A clear nose dome, or a rear cap, must be clamped to the end of a drone's pod so that hire staff can change it with a screwdriver. The datum is the flat front face of the ring on the pod's end, 70 mm in outer radius. On it lies the dome's flange, 66 mm in radius and 1.1 mm thick, from which a skirt of 60.4 mm radius rises and narrows. On two opposite sides the ring has flats 67.9 mm from the axis, 12.7 mm wide and 11.8 mm long, each with a pilot hole for a 2.2 mm tapping screw 6.5 mm behind the face. At 20 m/s the air loads the dome with about 3 N. Outdoor use; 6,000 pieces a year cover both ends.

The collar has to press on the flange yet locate on the ring, so I give it two rims joined by a rounded nose. Injection-moulded ABS makes that hollow section in one piece, with a wall of 1.2 to 1.4 mm, or up to 1.9 mm where the hollow is filled over the ears.

The outer rim, 69.85 mm in radius, stands on the ring outside the flange. The inner rim starts at 61 mm radius, 0.6 mm clear of the skirt, and stops 1.1 mm above the ring's face, exactly on top of the flange. The nose rises 13 mm in a smooth curve between them.

Two ears, 12 mm wide and 1.7 mm thick, reach 11.3 mm back into the ring's flats and stay inside its outline. Each has a 2.4 mm clearance hole, formed by a side pin. Each ear's inner face lies up to 0.65 mm inside that of the outer rim, and under an open hollow this ledge would trap the core that forms it. So I fill the hollow over each ear, 12 mm wide, from the ear's inner face outward and up to the nose, about 5.6 mm high, with 0.6 degrees of draft; the filling stays 1.9 mm clear of the flange. The thicker wall may leave a faint sink mark outside. At the nose, air presses the dome back onto the ring; even if it pulled outward with the same 3 N, it would load the screws in shear, and two are ample.

CAD program (CadQuery, mm):

```python
"""Collar. The rounded lip that traps the flange of dome or cap, drawn on the end ring; two ears reach back over the ring.

z points away from the pod; z = 0 is the ring's back edge, and the ring's front face, the datum, lies at z = 13.3.
"""

import cadquery as cq

POD_R = 70
BAND, BAND_WALL = 12, 1.3
COLLAR_H, WINDOW_R = 13, 61
EAR_W, EAR_T, EAR_SCREW = 12, 2, 6.5
FILL_T, FILL_H, FILL_DRAFT = 0.8, 5.8, 0.06  # fills the hollow over each ear, where a ledge would trap the mould's core
FLANGE_T = 1.1

z0 = BAND + BAND_WALL
z1, r = z0 + COLLAR_H, POD_R - 0.15
collar = (
    cq.Workplane("XZ")
    .moveTo(WINDOW_R + 1.6, z1)
    .lineTo(WINDOW_R + 0.15, z1)
    .lineTo(WINDOW_R, z0 + FLANGE_T)
    .lineTo(WINDOW_R + 1.2, z0 + FLANGE_T)
    .lineTo(WINDOW_R + 1.4, z1 - 1.4)
    .radiusArc((r - 1.3, z0 + 3), 11)
    .lineTo(r - 1.25, z0)
    .lineTo(r, z0)
    .lineTo(r - 0.05, z0 + 3)
    .radiusArc((WINDOW_R + 1.6, z1), -11.5)
    .close()
    .revolve(360, (0, 0, 0), (0, 1, 0))
)
for way in (-1, 1):
    ear = (
        cq.Workplane("XY", origin=(way * (POD_R - EAR_T / 2 - 0.2), 0, z0))
        .rect(EAR_T - 0.3, EAR_W)
        .extrude(-z0 + 2, taper=0.6)
    )
    # flush with the ear's inner face; the top ends within the nose's wall
    fill = (
        cq.Workplane("XY", origin=(way * (POD_R - EAR_T - 0.05 + FILL_T / 2), 0, z0))
        .rect(FILL_T, EAR_W)
        .workplane(offset=FILL_H)
        .rect(FILL_T + 2 * FILL_DRAFT, EAR_W + 2 * FILL_DRAFT)
        .loft()
    )
    collar = collar.union(ear).union(fill)

ear_holes = (
    cq.Workplane("YZ", origin=(0, 0, BAND + BAND_WALL - EAR_SCREW))
    .circle(2.4 / 2)
    .extrude(POD_R + 40, both=True)
)

result = collar.cut(ear_holes)
```
